Background: a 52 mm corrugated conduit runs loosely past the left side of a welding robot's wrist. As the wrist bends, by up to 120° each way, the conduit sweeps about. It needs something that keeps it beside the wrist without gripping it.

Datum: front fixing screw, on the wrist's flat outer face; x forward, y outward.
- Fixing: two M6 screws, at x = 0 and x = −130. They also hold a 3 mm wear plate, which lies between the wrist's face and the guide.
- The conduit comes from behind with its axis about 50 mm out from the face, then dips downward.
- It must be free to slide, and to be laid in without being threaded through.
- Outward push from the conduit: 200 N.
- No edge that could saw into the plastic.
- Spatter and dust.
- 400 a year.

A closed ring would have to be threaded over the conduit, so the guide is a hook, open to the rear: a base on the wrist, a rounded front and an outer leg that comes back to x = −70. The conduit is laid in from behind.

Inside there are 95 mm between base and leg, which leaves the 52 mm conduit about 43 mm of play. The two bends have inner radii of 40 and 50 mm, so when the conduit is thrown forward it meets a smooth curve. They are too large for a sharp press tool, and the strip is rolled to shape.

It is S235, 5 mm thick and 50 mm wide, laser-cut and painted. A 200 N push at the end of the leg acts 135 mm from the front: 27 N m, or 132 MPa with the edges rounded, which the steel bears without staying bent.

Square laser-cut edges would saw into the plastic where the conduit dips over them, and the heads of M6 cap screws would stand 6 mm into its way. So the edges on the conduit's side and round the leg's end are rounded to 2 mm, and both holes are countersunk on the conduit's side, 13.5 mm wide at 90°, for flat-headed M6 x 16 screws, which lie flush. Both jobs are done while the strip is flat, as the leg later stands over the front hole.

The part in build123d (millimetres):

```python
"""Conduit guide. The origin is the wrist's centre, with z up: the brief's datum lies at x = 10, y = 122, z = 0.
The base starts 3 further out, on the wear plate."""

import math
from collections import namedtuple
from build123d import *

LEAD = 0.5  # lead-in chamfers
PITCH = {3: 0.5, 4: 0.7, 5: 0.8, 6: 1, 8: 1.25, 10: 1.5, 12: 1.75, 16: 2, 20: 2.5}
CLEAR = {3: 3.4, 4: 4.5, 5: 5.5, 6: 6.6, 8: 9, 10: 11, 12: 13.5, 16: 17.5, 20: 22}
DRILL_POINT = 0.18  # length of a 140 degree point, in diameters
X, Y, Z = (1, 0, 0), (0, 1, 0), (0, 0, 1)
CUT = Mode.SUBTRACT
CENTRE = [(0, 0)]


def point(axis, at, w):
    return {X: (w, at[0], at[1]), Y: (at[0], w, at[1]), Z: (at[0], at[1], w)}[axis]


def across(axis, w=0):
    return {X: Plane.YZ.offset(w), Y: Plane.XZ.offset(-w), Z: Plane.XY.offset(w)}[axis]


def seat(axis, w=0, at=(0, 0), way=1, turn=0):
    """The place of a round piece whose own z runs along an axis (way 1) or against it (-1)."""
    return Plane(point(axis, at, w), Y if axis == X else X, Vector(axis) * way).location * Rot(0, 0, turn)


def bends(corners):
    """For each corner: the corner, the ways in and out, its radius and the angle that it turns left."""
    for before, corner, after in zip([corners[-1], *corners], corners, [*corners[1:], corners[0]]):
        here = Vector(*corner[:2])
        into, out = (here - Vector(*before[:2])).normalized(), (Vector(*after[:2]) - here).normalized()
        yield here, into, out, corner[2] if len(corner) > 2 else 0, math.atan2(into.cross(out).Z, into.dot(out))


def arcs(corners):
    """Start, middle and end of the rounding at each corner. Roundings that would overlap just meet."""
    rounds = list(bends(corners))
    wanted = [radius * math.tan(abs(turn) / 2) for *_, radius, turn in rounds]
    share = [(rounds[k][0] - rounds[k - 1][0]).length / max(wanted[k] + wanted[k - 1], 1e-9) for k in range(len(rounds))]
    for k, (here, into, out, radius, turn) in enumerate(rounds):
        radius *= min(1, share[k], share[(k + 1) % len(rounds)])
        reach = radius * math.tan(abs(turn) / 2)
        rise = (out - into).normalized() * (radius / math.cos(turn / 2) - radius) if reach else Vector()
        yield here - into * reach, here + rise, here + out * reach


def outline(corners):
    rounds = list(arcs(corners))
    with BuildSketch() as sketch:
        with BuildLine():
            for (start, middle, end), following in zip(rounds, [*rounds[1:], rounds[0]]):
                if (end - start).length > 1e-6:
                    ThreePointArc(start, middle, end)
                if (following[0] - end).length > 1e-6:
                    Line(end, following[0])
        make_face()
    return sketch.sketch


def chamfered(profile, size):
    """A turned profile with its outside corners broken, but for those of a small drilled bore."""
    half = [(d / 2, w) for d, w in profile]
    hand = math.copysign(1, sum(turn for *_, turn in bends(half)))
    result = []
    for k, (here, into, out, _, turn) in enumerate(bends(half)):
        room = min(math.dist(half[k], half[k - 1]), math.dist(half[k], half[(k + 1) % len(half)]))
        broken = here.X > min(min(half)[0], 8) and turn * hand > 1.4 and room >= 2.5 * size
        result += [here - into * size, here + out * size] if broken else [here]
    return [(round(2 * p.X, 4), round(p.Y, 4)) for p in result]


def slab(corners, axis, w0, w1, mode=Mode.ADD):
    extrude(across(axis, w0) * outline(corners), w1 - w0, dir=axis, mode=mode)


def turned(profile, axis=Z, at=(0, 0), edge=0, mode=Mode.ADD):
    half = [(c[0] / 2, *c[1:]) for c in (chamfered(profile, edge) if edge else profile)]
    revolve(seat(axis, 0, at) * (Plane.XZ * outline(half)), Axis(point(axis, at, 0), axis), mode=mode)


Cut = namedtuple("Cut", "kind size axis start end at", defaults=[CENTRE])


def thread_pitch(cut):
    return 1 if cut.kind == "port" else PITCH[cut.size]


def cut_profile(cut):
    """The turned shape that a round cut takes away."""
    d, way = cut.size, math.copysign(1, cut.end - cut.start)
    if cut.kind in ("tap", "port"):
        core, floor = d - thread_pitch(cut), cut.end + way * 2 * thread_pitch(cut)
        return [(0, cut.start), (d, cut.start), (d, cut.end), (core, cut.end), (core, floor), (0, floor + way * core * DRILL_POINT)]
    if cut.kind == "ream":
        core, floor = d - 0.2, cut.end + way * 0.5
        return [(0, cut.start), (d, cut.start), (d, cut.end), (core, cut.end), (core, floor), (0, floor + way * core * DRILL_POINT)]
    if cut.kind == "bore":
        return [(0, cut.start), (d + 2 * LEAD, cut.start), (d, cut.start + way * LEAD), (d, cut.end), (0, cut.end)]
    return [(0, cut.start), (d, cut.start), (d, cut.end), (0, cut.end + way * d * DRILL_POINT * (cut.kind == "drill"))]


def machine(cuts):
    holes = {}
    for cut in cuts:
        if isinstance(cut.size, list):
            slab(cut.size, cut.axis, cut.start, cut.end, CUT)
            continue
        with BuildPart(mode=Mode.PRIVATE) as tool:
            turned(cut_profile(cut))
        holes.setdefault(cut.kind, []).extend(seat(cut.axis, 0, p) * tool.part for p in cut.at)
    for same_kind in holes.values():
        add(same_kind, mode=CUT)


Fold = namedtuple("Fold", "path thickness axis start end cuts", defaults=[()])  # path: the sheet's middle, with inner radii


def fold_section(sizes):
    t, sides = sizes.thickness, {1: [], -1: []}
    for k, (here, into, out, radius, turn) in enumerate(bends(sizes.path)):
        for side, edge in sides.items():
            if k in (0, len(sizes.path) - 1):
                p = here + Vector(Z).cross(into if k else out) * (side * t / 2)
                edge.append((p.X, p.Y))
            else:
                p = here + Vector(Z).cross((into + out).normalized()) * (side * t / 2 / math.cos(turn / 2))
                edge.append((p.X, p.Y, radius + t * (side * turn < 0)))
    return sides[-1] + sides[1][::-1]


GUIDE_Y, GUIDE_SCREWS = 122, [(10, 0), (-120, 0)]
ROUNDING = 2  # of the edges that the conduit may touch
COUNTERSINK = 13.5  # at 90 degrees, for flat-headed M6 screws
CONDUIT_GUIDE = Fold([(-135, GUIDE_Y + 5.5), (75, GUIDE_Y + 5.5, 40), (75, 228, 50), (-60, 228)], 5, Z, -28, 22, [Cut("drill", CLEAR[6], Y, GUIDE_Y + 8, GUIDE_Y + 3, GUIDE_SCREWS)])
sizes = CONDUIT_GUIDE

with BuildPart() as piece:
    slab(fold_section(sizes), sizes.axis, sizes.start, sizes.end)
    base, leg_end = piece.faces().filter_by(Axis.Y).sort_by(Axis.Y)[1], piece.faces().sort_by(Axis.X)[1]
    # The base's fourth edge is only where the bend begins. The rounding of its long edges runs on round both bends to the leg's end
    fillet([*base.edges().sort_by(Axis.X)[:3], *leg_end.edges()], ROUNDING)
    machine(sizes.cuts)
    for at in GUIDE_SCREWS:
        turned([(0, GUIDE_Y + 8), (COUNTERSINK, GUIDE_Y + 8), (0, GUIDE_Y + 8 - COUNTERSINK / 2)], Y, at, mode=CUT)

result = piece.part
```
